- Left thigh's skeleton in a walking robot. Datum: hip pitch axis, leg's middle plane; x backward, y inward, z up. Points are (x, z).
- Hip drive: output face y = -2.5, pilot 52, eight M5 on a 76 mm circle, 6 mm key pin at (38, 0).
- Knee drive: axis (-19, -138). Its case bears on y = -9.5; its 110 mm neck passes outward; eight M5 on 121 mm.
- Knee axle: axis (0, -370), 32 mm press seat, 38 × 2 mm head outside; the knee bearing starts at y = -8.
- A link at y = 44 pulls the two knee-side axes together with up to 14 kN.
- Covers: 2.9 mm tapping screws pass through at (-56, -62), (-5, -228), (-5, -280); M3 threads outside at (-2, -316), (-24, -313), (33, -56), (15, -222).
- A cable down the outer face is tied near (-48, -262).
- 100 a year.

The link pulls well to one side of any plate that fits here, so bending decides the thickness. With the plate's middle at y = -21.5, the moment is 14 kN × 65.5 mm = 917 N m.

Below the hip the plate is 24 mm thick. The ring round the knee drive leaves only 12 mm on each side, but the drive's case is screwed to it all round and bridges it. Between drive and knee the plate is narrowest beside the cable slot: 56 mm of width remains, and the bending stress is about 170 MPa without counting the rib. Half that thickness would see about 620 MPa, more than 7075-T6 yields at. A rib on the inner face stiffens the stretch between drive and knee.

Above z = -45 the link's moment is gone, and the plate steps down to 12 mm. A round boss brings it out to the hip drive's face, with 10 mm under the sunk screw heads.

The slot lets a tie pass round the front strip and hold the cable. The knee drive's screw heads are sunk 2 mm.

It is milled from plate on both sides and anodised. A hundred a year doesn't pay for a forging die.

The part in build123d (millimetres):

```python
"""Left thigh frame."""

import math
from types import SimpleNamespace
from build123d import *

LEG_Y = 125
HIP_Y = 80
THIGH = 370
LEFT, RIGHT = -1, 1


def sin(degrees):
    return math.sin(math.radians(degrees))


def cos(degrees):
    return math.cos(math.radians(degrees))


SHEET = {"x": Plane.YZ, "y": Plane.XZ, "z": Plane.XY}  # outlines are drawn in (y, z), (x, z) and (x, y)
AXIS = {"x": Vector(1, 0, 0), "y": Vector(0, 1, 0), "z": Vector(0, 0, 1)}
FAR = 2000
PITCH = {2: 0.4, 2.5: 0.45, 3: 0.5, 4: 0.7, 5: 0.8, 6: 1, 8: 1.25, 10: 1.5}
CLEAR = {2: 2.4, 2.5: 2.9, 3: 3.4, 4: 4.5, 5: 5.5, 6: 6.6}
CAP = {2: (3.8, 1.5), 2.5: (4.5, 2), 3: (5.5, 2.5), 4: (7, 3), 5: (8.5, 4), 6: (10, 5)}  # ISO 4762: head, key
DOWEL_SLIP = 0.05


def spot(axis, point, level):
    """The point in space at that level along the axis."""
    return SHEET[axis].from_local_coords(point) + AXIS[axis] * level


def polar(radius, degrees, centre=(0, 0)):
    return (centre[0] + radius * cos(degrees), centre[1] + radius * sin(degrees))


def circle_of(diameter, count, first=None, centre=(0, 0)):
    """A bolt circle; unless told, its first hole lies half a step off the first axis."""
    return [polar(diameter / 2, (180 / count if first is None else first) + 360 * k / count, centre) for k in range(count)]


def belt(*pegs, grow=0):
    """The face inside a band drawn anticlockwise round pegs (x, y, radius); it passes inside those of negative radius."""
    pegs = [(x, y, r + grow) for x, y, r in pegs]
    ways = [math.atan2(b[1] - a[1], b[0] - a[0]) + math.asin((a[2] - b[2]) / math.dist(a[:2], b[:2])) for a, b in zip(pegs, pegs[1:] + pegs[:1])]
    on = lambda peg, way: Vector(peg[0] + peg[2] * math.sin(way), peg[1] - peg[2] * math.cos(way))
    edges = []
    for k, peg in enumerate(pegs):
        turn = math.copysign((math.copysign(1, peg[2]) * (ways[k] - ways[k - 1])) % math.tau, peg[2])
        if abs(peg[2] * turn) > 1e-5:
            edges.append(Edge.make_three_point_arc(on(peg, ways[k - 1]), on(peg, ways[k - 1] + turn / 2), on(peg, ways[k])))
        edges.append(Edge.make_line(on(peg, ways[k]), on(pegs[(k + 1) % len(pegs)], ways[k])))
    return Face(Wire(edges))


def oblong(u0, u1, v0, v1, r=0):
    return belt((u0 + r, v0 + r, r), (u1 - r, v0 + r, r), (u1 - r, v1 - r, r), (u0 + r, v1 - r, r))


def disc(radius, centre=(0, 0)):
    return Face(Wire.make_circle(radius, Plane((*centre, 0))))


def pad(axis, outline, low=-FAR, high=FAR, mode=Mode.ADD):
    """Extrudes an outline between two levels along an axis."""
    extrude(Pos(AXIS[axis] * low) * (SHEET[axis] * outline), amount=high - low, dir=AXIS[axis], mode=mode)


def pocket(axis, outline, low=-FAR, high=FAR):
    pad(axis, outline, low, high, Mode.SUBTRACT)


def rods(axis, points, d, a, b):
    return [Solid.make_cylinder(d / 2, abs(b - a), Plane(spot(axis, p, min(a, b)), z_dir=AXIS[axis])) for p in points]


def holes(axis, points, d, a=-FAR, b=FAR):
    add(rods(axis, points, d, a, b), mode=Mode.SUBTRACT)


def tapped(axis, points, m, face, depth):
    """Blind threads, drilled three pitches deeper; depth has the sign of their direction."""
    holes(axis, points, m, face, face + depth)
    holes(axis, points, round((m - PITCH[m]) * 20) / 20, face, face + depth + math.copysign(3 * PITCH[m], depth))


def counterbored(axis, points, m, seat, way):
    holes(axis, points, CLEAR[m])
    holes(axis, points, CAP[m][0] + 1, seat, seat + way * FAR)


def handed(side):
    """Pieces are drawn for the left side; the right one is their mirror image."""
    if side == RIGHT:
        mirror(about=Plane.XZ, mode=Mode.REPLACE)


THIN_WIDE = 4
FLOOR = 5
LID = 2
RING_SEAT = 2.5
BOLTS, INNER_BOLTS = 8, 12
PHASE_ANGLE, BRAKE_ANGLE, BRAKE_STEP = 180, 290, 3


def module(**sizes):
    m = SimpleNamespace(**sizes)
    m.gear_end = m.gear_z + m.gear_wide
    m.split = m.gear_z + m.gear_wide / 2 - 0.25  # where the two housings meet
    m.bearing_end = m.bearing_z + m.roller[2]
    m.seat = m.gear_end - m.spot + m.gear_m + 2.5  # the face of the case that the frame bears on
    m.stack_z = m.seat + 0.5 + (m.windings - m.stack) / 2
    m.floor_z = m.seat + m.windings + 1
    m.brake_z = m.floor_z + FLOOR - m.sunk
    m.rear_z = m.brake_z - 1 - THIN_WIDE  # the motor's rear bearing
    m.brake_end = m.brake_z + m.brake_wide
    m.disc_z, m.shaft_end = m.brake_end - 6.5, m.brake_end + 1.3
    m.steady_z = m.shaft_end - THIN_WIDE  # the cable tube's bearing
    m.board_z = m.brake_end + 6
    m.lid_z = m.board_z + m.headroom
    m.end = m.lid_z + LID
    m.middle = m.seat + m.ring / 2
    m.out_holes, m.case_holes = circle_of(m.out_circle, BOLTS), circle_of(m.case_circle, BOLTS)
    m.boss_holes = circle_of(m.boss_circle, 3, 40) + circle_of(m.boss_circle, 3, 80)  # in pairs, between the dowels
    m.dowel, m.dowel_holes = m.boss_m + 1, circle_of(m.boss_circle, 3, 0)  # they carry the peak torque
    m.key, m.key_hole = m.out_circle / 2, m.dowel + DOWEL_SLIP  # a pin on the bolt circle clocks the frame, so that its zero survives a repair
    m.gear_holes, m.joining_holes = circle_of(m.gear_circle, INNER_BOLTS), circle_of(m.case_circle, 2, 0)
    sun, first, second = m.teeth
    m.fixed_teeth, m.output_teeth = sun + 2 * first, sun + first + second
    m.cage_ratio = 1 + m.fixed_teeth / sun
    m.ratio = m.cage_ratio / (1 - m.fixed_teeth * second / (m.output_teeth * first))
    m.cage_z = m.flange + RING_SEAT + m.boss_m + 0.3
    m.lid_holes, m.board_holes = circle_of((m.neck + m.motor) / 2, 4), circle_of(m.board - 9, 4)
    across = lambda r, angle, steps: [polar(k, angle + 90, polar(r, angle)) for k in steps]
    m.phase_pins = [polar(m.board / 2 - 4 - m.phase_in * abs(k), PHASE_ANGLE, polar(k * m.phase_step, PHASE_ANGLE + 90)) for k in (-1, 0, 1)]
    m.brake_pins = across(m.brake / 2 - 2, BRAKE_ANGLE, (-BRAKE_STEP / 2, BRAKE_STEP / 2))
    m.bus_pads = [((k - (m.pads - 1) / 2) * (m.wire + 2), -m.board_hole / 2 - 3.5) for k in range(m.pads)]
    return m


WIDE_BOARD = dict(board=80, wire=2.3, pads=5, bundle=4.6, pegs=[], board_hole=17, notch=26, phase_pin=2, phase_step=12, phase_in=2, headroom=13, cooled=True,
                  brake=67, brake_wide=19, magnet=60, sunk=7, pull=24, shaft=25, shaft_bore=21, thin=32, tube=17, way=13, steady=(15, 21), scale=34,
                  poles=(42, 50), out_m=5, gear_m=4, boss_m=5, flange=8.5, ring=12)
LARGE = module(name="Large", case=130, neck=110, case_circle=121, case_m=5, case_thread=10, pilot=52, out_circle=76,
               roller=(100, 125, 13), bearing_z=5, ledge=114, lock=127,
               gear=110, gear_z=29, gear_wide=7, gear_circle=100, spot=1, cup=88, boss=52, boss_circle=40, tooth=1, teeth=(34, 26, 23), planets=6,
               motor=100, gap=75, rotor=62, light=12, stack=20, windings=30, torque=3.2, hold=4,
               grams=dict(roller=400, planetary=(195, 240, 44, 310), stator=590, rotor=225, brake=380), **WIDE_BOARD)
FOOT_THICK = 10


def case_seat(axis, m, centre=(0, 0), low=-FAR, high=FAR):
    """The bore and holes for a module's case."""
    holes(axis, [centre], m.neck, low, high)
    holes(axis, circle_of(m.case_circle, BOLTS, centre=centre), CLEAR[m.case_m], low, high)


KNEE_DRIVE, KNEE_OUT = (-19, -138), 32  # its axis in the thigh, and its output face
THIGH_IN = KNEE_OUT - LARGE.seat
THIGH_THICK, THIGH_STEP = 2 * LARGE.ring, -45
THIGH_WEB, THIGH_OUT, HIP_FACE = THIGH_IN - LARGE.ring, THIGH_IN - THIGH_THICK, LEG_Y - HIP_Y - LARGE.middle
THIGH_SUNK = 2
HEAD_OUT = -8
THIGH_POSTS, KNEE_POSTS = [(-56, -62), (-5, -228), (-5, -280)], [(-2, -316), (-24, -313)]
THIGH_BACK_POSTS = [(33, -56), (15, -222)]
AXLE_SEAT = 32
AXLE_HEAD = (38, 2)
THIGH_RIB, RIB_TOP = [(11, -211, 10), (2, -318, 4), (10, -304, 9)], 12


def between(u0=-FAR, u1=FAR, v0=-FAR, v1=FAR):
    return oblong(u0, u1, v0, v1)


side = LEFT

hub, ring, knee = LARGE.out_circle / 2 + 8, LARGE.case / 2 + 2, (0, -THIGH)
with BuildPart() as frame:
    pad("y", belt((0, 0, hub), (*KNEE_DRIVE, ring), (*knee, 29), (84, -240, -60), (*KNEE_DRIVE, ring)), THIGH_OUT, THIGH_IN)
    pocket("y", between(v0=THIGH_STEP), high=THIGH_WEB)
    pad("y", disc(hub - 2), THIGH_IN, HIP_FACE)
    pad("y", disc(AXLE_SEAT / 2 + 4, knee), THIGH_IN, HEAD_OUT)
    for ends in ((THIGH_RIB[0], THIGH_RIB[2]), THIGH_RIB[1:]):
        pad("y", belt(*ends), THIGH_IN, RIB_TOP)
    case_seat("y", LARGE, KNEE_DRIVE)
    holes("y", circle_of(LARGE.case_circle, BOLTS, centre=KNEE_DRIVE), CAP[LARGE.case_m][0] + 0.5, THIGH_OUT, THIGH_OUT + THIGH_SUNK)
    holes("y", [(0, 0)], LARGE.pilot)
    counterbored("y", LARGE.out_holes, LARGE.out_m, HIP_FACE - FOOT_THICK, -1)
    holes("y", [(LARGE.key, 0)], LARGE.key_hole)
    holes("y", [knee], AXLE_SEAT)
    holes("y", [knee], AXLE_HEAD[0] + 0.5, THIGH_OUT, THIGH_OUT + AXLE_HEAD[1])
    pocket("y", belt((-38, -228, 16), (-28, -268, 9)))
    holes("y", THIGH_POSTS, CLEAR[3])
    tapped("y", KNEE_POSTS + THIGH_BACK_POSTS, 3, THIGH_OUT, 8)
    handed(side)

result = frame.part
```
